The bell is the rotating top of a drone's outrunner motor. It joins propeller, shaft and magnet ring. Datum: the propeller's seat, with depths below it.

- Propeller: four M3 screws on a 22 mm circle, entering 6.5 mm.
- Shaft: pressed in, 12.53 mm at its seat. Its 15 mm head bears at 2 mm depth and must not stand above the datum.
- A 16 mm spacer on the shaft meets the bell at 13 mm.
- Magnet ring: 90 mm outside, 87 mm bore, top face at 13 mm, bonded on.
- Windings: 77 mm across, standing still, up to 14.5 mm depth. They need cooling air.
- Loads: 150 N of thrust, 5 N m of torque, 4,800 rpm.
- Outdoors in spray; 2,000 a year.

Magnets and propeller must run true to the shaft, so the bell is turned from a 6061-T6 slug, with the shaft bore and the ring's spigot cut in one chucking.

The spigot is 86.94 mm across and 4 mm deep, which leaves 0.03 mm all round for adhesive. At 5 N m the bond carries 115 N over some 1,000 mm², about 0.1 MPa. Inside, the spigot is bored to 83 mm to pass the windings.

A web, 2.5 mm thick at the rim and 6 mm at the centre, runs in to a 31 mm boss, tall enough for M3 threads 9 mm deep. The shaft's head sits in a 15.4 mm recess, so the bell lifts against it and the press fit carries no thrust. Eight 8 mm holes on a 62 mm circle let the cooling air out.

CAD program (FreeCAD, mm):

```python
"""Motor bell. The datum, the propeller's seat, lies at z = 87, and z points up."""

import math
import FreeCAD as App
import Part
from FreeCAD import Vector

MOTOR_D = 90
RING_BORE = 87
BOND = 0.06
BELL_Z, BELL_SPIGOT, BELL_RIM, BELL_CROWN, BELL_BOSS_D, BELL_CUP_D = 74, 4, 2.5, 80, 31, 83
BELL_BORE, BELL_VENTS, BELL_VENT_D, BELL_VENT_PCD = 12.5, 8, 8, 62  # cooling air enters under the flux ring and leaves by the vents
SHAFT_HEAD_D = 15
SHAFT_HEAD_Z = 85
PROP_Z = 87
PROP_PCD = 22
PROP_TAP = 9


def on_circle(d, count=4, start=45):
    return [(d / 2 * math.cos(a), d / 2 * math.sin(a)) for k in range(count) for a in [math.radians(start + 360 * k / count)]]


def turned(profile):
    """A piece revolved about z from (diameter, z) corners."""
    points = [Vector(d / 2, 0, z) for d, z in profile]
    face = Part.Face(Part.makePolygon([*points, points[0]]))
    return face.revolve(Vector(0, 0, 0), Vector(0, 0, 1), 360)


def drilled(d, depth, tap=0, tap_depth=0):
    """The room of a blind hole from z = 0 down, with the drill's point and its thread at the major diameter."""
    thread = [(tap, 0), (tap, -tap_depth), (d, -tap_depth)] if tap else [(d, 0)]
    return turned([(0, 0), *thread, (d, -depth), (0, -depth - 0.3 * d)])


def bell_profile():
    rim, spigot = BELL_Z + BELL_RIM, BELL_Z - BELL_SPIGOT
    top = [(BELL_BOSS_D - 1, PROP_Z), (BELL_BOSS_D, PROP_Z - 0.5), (BELL_BOSS_D, BELL_CROWN), (MOTOR_D - 18, BELL_CROWN - 1), (MOTOR_D - 3, rim), (MOTOR_D, rim - 1.5)]
    skirt = [(MOTOR_D, BELL_Z), (RING_BORE - BOND, BELL_Z), (RING_BORE - BOND, spigot + 0.5), (RING_BORE - 1, spigot)]
    cup = [(BELL_CUP_D, spigot), (BELL_CUP_D, BELL_Z), (BELL_BORE + 0.6, BELL_Z), (BELL_BORE, BELL_Z + 0.3)]
    recess = [(BELL_BORE, SHAFT_HEAD_Z - 0.5), (BELL_BORE + 1, SHAFT_HEAD_Z), (SHAFT_HEAD_D + 0.4, SHAFT_HEAD_Z), (SHAFT_HEAD_D + 0.4, PROP_Z)]
    return top, skirt, cup, recess


bell = turned(sum(bell_profile(), []))
tapped_hole = drilled(2.5, PROP_TAP + 1.5, 3, PROP_TAP)
for x, y in on_circle(PROP_PCD):
    bell = bell.cut(tapped_hole.translated(Vector(x, y, PROP_Z)))
for x, y in on_circle(BELL_VENT_PCD, BELL_VENTS):
    bell = bell.cut(Part.makeCylinder(BELL_VENT_D / 2, PROP_Z, Vector(x, y, 0)))

result = bell
Part.show(result)
```
